A servo rotor's core is a pack of 80 steel sheets, 40 mm long, that leaves the press already joined. This is the last sheet of each pack.

- The sheet before it has five pegs, 1.02 across and 0.25 high, at radius 11, spaced evenly from 36°
- Behind it lies a flat brass plate
- In the press, the first sheet of the next pack lands on it and must not lock to it
- Shaft 16.95 across; keyway 3 wide at 0°, its floor 7.2 from the axis
- Ten magnets, 8.2 wide, lie flat on the core, 14 from the axis, one of them at 0°; the core locates them sideways
- It carries the same magnetic flux as the rest of the pack
- 100,000 a year, from the die that makes the other 79

It has to be the same 0.5 mm electrical steel with the same outline, so the same die makes it. The difference is at the pegs. On every eightieth stroke the dimple punches go right through and leave five holes of 1.0. The pegs of the sheet before press into them with 0.02 of interference, and no peg stands up on the other side. The next pack finds nothing to lock to, and the brass plate gets a flat face.

The outline is a ten-sided figure with its flats 14 from the axis. A small rib stands at each corner, 0.6 high and 0.8 wide, and holds a magnet sideways with about 0.03 to spare at its foot.

The bore is 17, which slides over the shaft. Its key is 2.9 wide and stays 0.2 off the keyway's floor, so the bore centres the sheet and the key only turns it.

The model, in OpenSCAD:

```openscad
// Rotor end lamination.

$fn = 96;

SHEET = 0.5;
DIMPLE_D = 1;
POLES = 10;
ROTOR_FLAT = 14;
ROTOR_RIB = 0.6;
ROTOR_DIMPLE_R = 11;
CORE_SEAT_D = 17;
KEYWAY_W = 3;
KEYWAY_H = 1.3;
KEY_PLAY = 0.1;
eps = 0.01;

// Copies at even steps round the shaft.
module pattern(radius, count = 4, start = 0) {
    for (k = [0 : count - 1])
        rotate(start + k * 360 / count)
            translate([radius, 0])
                children();
}

module rounded_rectangle(size, r) {
    offset(r = r)
        square([size[0] - 2 * r, size[1] - 2 * r], center = true);
}

// Ten flats for the magnets, with a locating rib between them and a key for the shaft.
module rotor_section() {
    corner_r = ROTOR_FLAT / cos(180 / POLES);
    key_l = 3;

    difference() {
        union() {
            rotate(180 / POLES)
                circle(r = corner_r, $fn = POLES);
            pattern(corner_r, POLES, 180 / POLES)
                rounded_rectangle([2 * ROTOR_RIB, 0.8], 0.3);
        }
        circle(d = CORE_SEAT_D);
    }
    translate([CORE_SEAT_D / 2 - KEYWAY_H + 0.2 + key_l / 2, 0])
        rounded_rectangle([key_l, KEYWAY_W - KEY_PLAY], 0.3);
}

difference() {
    linear_extrude(height = SHEET)
        rotor_section();
    pattern(ROTOR_DIMPLE_R, POLES / 2, 360 / POLES)
        translate([0, 0, -eps])
            cylinder(d = DIMPLE_D, h = SHEET + 2 * eps);
}
```
